This part joins a folding chair's plastic seat to the 6 mm pivot on each front leg, so that the seat can turn by 119.5° and still be unscrewed; 400,000 are needed a year. Its outer face stands 2.45 mm inside the leg, and an 18 mm disc spring round the pivot presses on it with 540 N. The seat's skirt begins 2.2 mm inboard of that face, and the seat's two screw bosses, for 4.8 mm screws, end 10.5 mm below the pivot axis, 8.5 mm inboard and 14 mm fore and aft. The worst load is 900 N forward and 450 N down. A folding leg passes 15.5 mm inboard of the outer face, and rain reaches the joint.

The seat needs a floor to stand on and the pivot needs an upright beside the skirt, so the part is a small angle. I stamp it from 1.52 mm DC01 in a progressive die. The upright fits in the 2.2 mm beside the skirt, and the pivot's 1,000 N bears on the hole at 1,000/(6 × 1.52) = 110 MPa.

The floor is 42 mm long, to take both screws in 5.2 mm holes, and 14 mm wide, to stay clear of the folding leg. The upright rises 10 mm above the pivot axis and narrows towards its top, but still backs the whole disc spring. The pivot hole is 6.5 mm.

Front and rear are symmetrical, so one shape serves both sides of the chair. Tumbling takes off the burrs, and zinc plate resists rain where paint would rub away.

The model, in OpenSCAD:

```openscad
// Seat bracket. Origin on the pivot's axis, in the outer face.

$fn = 96;

SIDES = [-1, 1];
PIVOT_HOLE = 6.5;
SEAT_HOLE = 5.2;
SKIRT_Z = -12;
ARCH_YS = [0, 14, 28, 46, 68, 92];
BRACKET_T = 1.52;
BRACKET_L = 42;
BRACKET_W = 14;
BRACKET_BEND_R = 0.8;
FLOOR_CORNER_R = 2;
BRACKET_TOP = 10;
BRACKET_TOP_L = 14;
BRACKET_KNEE = -5;
BRACKET_CORNER_R = 6;
LUG_INSET = 8.5;
LUG_Y = ARCH_YS[1];

EPS = 0.01;

function arc(centre, r, from, to, steps = 24) = [
    for (i = [0 : steps])
        let (a = from + (to - from) * i / steps)
            centre + r * [cos(a), sin(a)]
];

// Front view, y across and z up. It runs on below the skirt, so that
// only the knees and the top corners are rounded on the bracket.
module outline() {
    low = SKIRT_Z - 2 * BRACKET_CORNER_R;
    offset(r = BRACKET_CORNER_R)
        offset(delta = -BRACKET_CORNER_R)
            polygon([
                [-BRACKET_L / 2, low],
                [BRACKET_L / 2, low],
                [BRACKET_L / 2, BRACKET_KNEE],
                [BRACKET_TOP_L / 2, BRACKET_TOP],
                [-BRACKET_TOP_L / 2, BRACKET_TOP],
                [-BRACKET_L / 2, BRACKET_KNEE],
            ]);
}

// Side view of the bent sheet, x across and z up.
module sheet() {
    bend = [-BRACKET_T - BRACKET_BEND_R, SKIRT_Z + BRACKET_T + BRACKET_BEND_R];
    polygon(concat(
        [[0, BRACKET_TOP + EPS], [-BRACKET_T, BRACKET_TOP + EPS]],
        arc(bend, BRACKET_BEND_R, 0, -90),
        [[-BRACKET_W, SKIRT_Z + BRACKET_T], [-BRACKET_W, SKIRT_Z]],
        arc(bend, BRACKET_BEND_R + BRACKET_T, -90, 0)
    ));
}

// What a rounded floor corner leaves over, around the centre of its arc.
module floor_corner() {
    translate([0, 0, SKIRT_Z - EPS])
        linear_extrude(BRACKET_T + 2 * EPS)
            difference() {
                translate([-FLOOR_CORNER_R - EPS, 0])
                    square(FLOOR_CORNER_R + EPS);
                circle(r = FLOOR_CORNER_R);
            }
}

module bracket() {
    difference() {
        intersection() {
            rotate([90, 0, 0])
                linear_extrude(BRACKET_L + 2 * EPS, center = true)
                    sheet();
            translate([-BRACKET_W - EPS, 0, 0])
                rotate([90, 0, 90])
                    linear_extrude(BRACKET_W + 2 * EPS)
                        outline();
        }

        for (end = SIDES)
            scale([1, end, 1])
                translate([-BRACKET_W + FLOOR_CORNER_R, BRACKET_L / 2 - FLOOR_CORNER_R, 0])
                    floor_corner();

        rotate([0, 90, 0])
            cylinder(d = PIVOT_HOLE, h = 2 * BRACKET_W, center = true);

        for (end = SIDES)
            translate([-LUG_INSET, end * LUG_Y, SKIRT_Z - EPS])
                cylinder(d = SEAT_HOLE, h = BRACKET_T + 2 * EPS);
    }
}

bracket();
```
